Small free-running wheels let a toy quadcopter stand and roll on a hard floor. None is driven or braked.

From the axle's centre:
- the axle is a fixed steel pin, 2 mm in diameter;
- the floor is 8 mm below;
- the fork's crown is 8.5 mm above;
- the fork's cheeks stand 3.5 mm apart at the crown and 3.7 mm at the axle.

The wheel must not rub sideways on the fork with its rim. In a hard landing one wheel takes 5.4 N. It should look like an aircraft wheel with spokes, and be light. Three go on each aircraft, 150,000 a year.

The floor and the crown settle the diameter at 16 mm. I mould the wheel in one piece in ABS, parted in its middle plane, so both faces are alike and it can't be fitted the wrong way round.

The bore is 2.2 mm, 0.2 mm over the pin. The hub is 3.4 mm wide and the rim only 2.4 mm, so the hub touches a cheek first while the wheel runs square. It has about 0.2 mm of side play in the fork. A sideways push at the floor also tilts the wheel in the bore's play, and carries its rim toward a cheek near the crown. With a 3 mm hub and a 2.6 mm rim the play would allow 3.7 degrees of tilt, and with the hub against the same cheek that would carry the rim about 0.17 mm past it. The wider hub holds the tilt to 3.3 degrees, at which it just fills the fork and so keeps the wheel in the middle. The rim then reaches 7.2 x sin 3.3° + 1.2 = 1.61 mm toward a cheek that stands 1.76 mm off, and clears it by about 0.15 mm. On the pin, 5.4 N over 2 x 3.4 mm is 0.8 MPa, low enough for plain plastic on steel.

Between hub and rim the web is 1.4 mm thick, opened into three spokes 3 mm wide. One spoke straight under the axle carries the whole landing load at 1.3 MPa. The tread's edges are rounded by 0.8 mm, which eases it over carpet edges.

The part in CadQuery (millimetres):

```python
"""Wheel, lying flat: the axle's centre is the origin, and the axle runs along Z."""

import math
import cadquery as cq

WALL = 1.2
INSIDE_R = 0.4
WHEEL_D, WHEEL_RIM_D, WHEEL_HUB_D, WHEEL_W, SPOKES, SPOKE_W = 16, 13, 6.5, 3.4, 3, 3
AXLE_D = 2
AXLE_PLAY = 0.2

bore, web = (AXLE_D + AXLE_PLAY) / 2, WALL + 0.2

# hub, web and rim; the rim is 1 mm narrower than the hub, to clear the fork when the wheel tilts on its pin
upper = [
    (bore, WHEEL_W / 2),
    (bore + WALL, WHEEL_W / 2),
    (bore + WALL, web / 2),
    (WHEEL_RIM_D / 2, web / 2),
    (WHEEL_RIM_D / 2, (WHEEL_W - 1) / 2),
    (WHEEL_D / 2, (WHEEL_W - 1) / 2),
]
section = upper + [(x, -z) for x, z in reversed(upper)]
wheel = (
    cq.Workplane("XZ")
    .polyline(section)
    .close()
    .revolve(360, (0, 0, 0), (0, 1, 0))
    .edges(cq.selectors.RadiusNthSelector(-1))
    .fillet(0.8)
    .edges("%CIRCLE")
    .filter(lambda e: math.isclose(abs(e.Center().z), web / 2, abs_tol=1e-5))
    .fillet(INSIDE_R)
)

spokes = (
    cq.Workplane("XY")
    .polarArray(WHEEL_D / 4, 0, 360, SPOKES)
    .rect(WHEEL_D / 2, SPOKE_W)
    .extrude(WHEEL_W, both=True)
)
windows = (
    cq.Workplane("XY")
    .circle(WHEEL_RIM_D / 2 + 0.05)
    .circle(WHEEL_HUB_D / 2)
    .extrude(WHEEL_W, both=True)
    .cut(spokes)
    .edges("|Z")
    .fillet(INSIDE_R)
)

result = wheel.cut(windows)
```
